Our changeover switch has two decks, one behind the other, and in each of its four poles the upper terminals of both decks have to be joined. That is this part's job. It carries 160 A continuously and 8 kA for 1 s.

Datum: the M8 bolt of the rear terminal, at the terminal's front face. The front terminal's front face lies 90 mm further forward, with its bolt at the same height. Both terminals are silvered copper, 20 mm wide and 4 mm thick, and end 10 mm above their bolts. Bolts come from behind; nuts and 16 mm washers go on in front. The switch's case begins 16 mm below the bolts.

On the neutral pole a tap wire with an M4 ring lug must connect near the front deck, whichever way round the fitter puts the part in.

The next pole is 35 mm away, and 5.5 mm of air is needed between them. Ambient up to 40 °C. Four per panel, 4,000 a year.

Two parallel faces 90 mm apart, with bolts at one height, call for a plain bridge: a strip of copper with a foot at each end. It is bent from 20 x 3 mm flat bar, drilled, and silvered like the terminals it is clamped to.

Both feet lie on the front of their terminals, so the bridge measures 93 mm over the outside. Its web passes 13 mm above the bolts. The bends have an inside radius of 3 mm, so each foot is flat up to 10 mm from its bolt. That clears the 16 mm washer at the rear and just clears the front terminal's end.

Two M4 threads in the web sit 17 mm from either end. The link is therefore the same both ways round and always has a thread near the front deck.

The section there is (20 - 4) x 3 = 48 mm², or 3.3 A/mm² at 160 A. A width of 20 mm leaves 15 mm of air to the next pole's link.

The part in CadQuery (millimetres):

```python
"""Load link. A bridge from the front of a rear upper terminal (the origin) to the front of the one before it."""

import cadquery as cq

M4 = 4
CELL_D = 78
CAP_H = 12
DECK = CELL_D + CAP_H
BAR_WIDE = 20
BOLT_HOLE = 8.5
TERMINAL_TO = 75
TERMINAL_BOLT = 65
LINK_T, LINK_SCREWS = 3, (17, 76)
BAR_END = TERMINAL_TO - TERMINAL_BOLT  # beyond its bolt
LINK_TOP = BAR_END + 2 * LINK_T

inside = (
    cq.Workplane("YZ", origin=(0, -BAR_END, LINK_T))
    .rect(BAR_END + LINK_TOP - LINK_T, DECK - LINK_T, centered=False)
    .extrude(BAR_WIDE / 2, both=True)
    .edges("|X and >Y")
    .fillet(LINK_T)
)
bolt_holes = cq.Workplane("XY").circle(BOLT_HOLE / 2).extrude(DECK + LINK_T)
screw_holes = (
    cq.Workplane("XZ", origin=(0, LINK_TOP, 0))
    .pushPoints([(0, z) for z in LINK_SCREWS])
    .circle(M4 / 2)
    .extrude(LINK_T)
)  # for wires' lugs

result = (
    cq.Workplane("YZ", origin=(0, -BAR_END, 0))
    .rect(BAR_END + LINK_TOP, DECK + LINK_T, centered=False)
    .extrude(BAR_WIDE / 2, both=True)
    .edges("|X and >Y")
    .fillet(2 * LINK_T)
    .cut(inside)
    .cut(bolt_holes)
    .cut(screw_holes)
)
```
